- Supports the nose of a two-wheeled robot car. It rolls when the car drives straight and slides along its own axis when the car turns on the spot.
- Datum: the roller's centre, on its axis, 6.1 mm above the floor.
- Bracket, of acetal: two arms with inner faces 22.7 apart, each 2.2 thick. Their seats are 2.6 mm round and open downward through a throat of 2.0.
- The bracket's top plate is 6.6 above the axis.
- Load: 17.2 N on the middle when the car is pressed down.
- Pushed in without tools; it stays in when the car is lifted or shaken.
- Runs dry on desks, paper and floors with hair and dust.
- 50,000 a year.

Sliding sideways without oil points to acetal. The bracket is acetal too, and such a pair wears faster and can squeak when it turns dry. The load is light, though: even the whole car's 1.3 N on two pins, each bearing on 2.3 x 2.2 mm, is only 0.13 MPa, so I accept it. I mould the roller in one piece, with its pins.

The middle swells to 12.2 mm and falls away to 4.1 mm at the ends. Only a narrow crown touches, and the sloping flanks ride over paper edges in a turn.

The body is 22.2 mm long, which leaves about 0.25 mm at each arm. The pins are 2.3 mm: loose in the seats, but 0.3 mm over the throat, so they snap in. Each carries 8.6 N at 1.4 mm from its root, and 12 N mm / 1.19 mm³ = 10 MPa is safe in acetal. They run to 30 mm overall, about 1.4 mm past the arms.

A solid middle would sink as it cools. Four flutes from each end leave a cross of 2.4 mm ribs and go on under the tread, to 1.1 mm from the centre. They follow the axis, so the mould opens that way and its parting line runs round the crown.

The part in CadQuery (millimetres):

```python
"""Roller."""

import cadquery as cq

DRAFT = 0.7
ROLLER_D = 12.2
ROLLER_PIN_D = 2.3
ROLLER_L = 30
ROLLER_BODY_L = 22.2
ROLLER_NECK_D = 4.1
ROLLER_SWELL = [(2, 5.8), (4, 5), (6, 3.8), (8, 2.6), (9.6, 2.15)]  # distance from the middle, radius
FLUTE_X, FLUTE_RIB = 4.1, 2.4  # four flutes in each flank leave a cross of ribs
HOLLOW_X, HOLLOW_R = 1.1, 4  # the flutes go on under the tread, which is too thick to mould solid

end, neck, pin, tip = ROLLER_BODY_L / 2, ROLLER_NECK_D / 2, ROLLER_PIN_D / 2, ROLLER_L / 2
swell = [(-end, neck), *[(-x, r) for x, r in reversed(ROLLER_SWELL)], (0, ROLLER_D / 2), *ROLLER_SWELL, (end, neck)]

ribs = cq.Workplane("YZ").workplane(offset=HOLLOW_X)
flutes = (
    cq.Workplane("XY")
    .polyline([
        (HOLLOW_X, neck + 0.2),
        (end, neck + 0.05),
        (end, ROLLER_D / 2),
        (FLUTE_X, ROLLER_D / 2),
        (FLUTE_X, HOLLOW_R),
        (HOLLOW_X, HOLLOW_R - 0.1),
    ])
    .close()
    .revolve(360, (0, 0, 0), (1, 0, 0))
    .cut(ribs.rect(ROLLER_D + 1, FLUTE_RIB).extrude(end, taper=DRAFT))
    .cut(ribs.rect(FLUTE_RIB, ROLLER_D + 1).extrude(end, taper=DRAFT))
    .mirror("YZ", union=True)
)

roller = (
    cq.Workplane("XY")
    .spline(swell, tangents=[(1, 0), (1, 0)])
    .lineTo(end, pin)
    .lineTo(tip, pin - 0.04)
    .lineTo(tip, 0)
    .lineTo(-tip, 0)
    .lineTo(-tip, pin - 0.04)
    .lineTo(-end, pin)
    .close()
    .revolve(360, (0, 0, 0), (1, 0, 0))
    .faces("<X or >X")
    .edges()
    .fillet(0.4)
    .cut(flutes)
)

result = roller
```
